- A hand-turned part that raises and lowers the fibre in a laser head, to set the focus.
- Datum: the top face of the head's tube, which is 33 mm across with a 25 mm bore.
- A stainless steel sleeve slides in that bore and carries the fibre's receiver. Above 1 mm it has an outside thread M30 × 0.5.
- The receiver's body begins 16 mm above the datum.
- Setting range: 0.9 mm of lift each way. The lift must be fine enough to set by hand; separate screws lock the sleeve afterwards.
- Load: sleeve, receiver and plug, about 0.5 kg, resting on this part.
- Gloved fingers, some dust.
- Number wanted: 300 a year.

The ring is a nut that stands on the tube. Turning it lifts the sleeve by 0.5 mm a turn, so the range of 0.9 mm each way takes nearly two turns, which a hand can set finely.

It is 10 mm high, which gives fingers a band to hold and leaves 6 mm under the receiver at mid-setting, far more than the lift uses. The outside is 35 mm: 2.5 mm of wall over the thread, and 1 mm proud of the tube all round, so it can be found and gripped without looking. The band is knurled for gloves.

The load is only about 5 N, so strength decides nothing. Aluminium is chosen because the sleeve is stainless, and a stainless ring on a fine stainless thread tends to gall.  Bore, thread and knurl are all done on the lathe.

The part in OpenSCAD (millimetres):

```openscad
// Focus ring. The tube's top face, the brief's datum, lies at z = 18, and z runs up. The knurl on the outside is drawn plain.

$fn = 96;

LEAD_IN = 0.5;

TUBE_TOP = 18;
ring_top = 28;
outside_d = 35;
inside_d = 30;

// A ring about z, with a chamfer on each corner.
module turned(outside, inside, z0, z1, lead = LEAD_IN) {
    ro = outside / 2;
    ri = inside / 2;
    rotate_extrude()
        polygon([
            [ri + lead, z0], [ro - lead, z0],
            [ro, z0 + lead], [ro, z1 - lead],
            [ro - lead, z1], [ri + lead, z1],
            [ri, z1 - lead], [ri, z0 + lead]
        ]);
}

turned(outside_d, inside_d, TUBE_TOP, ring_top);
```
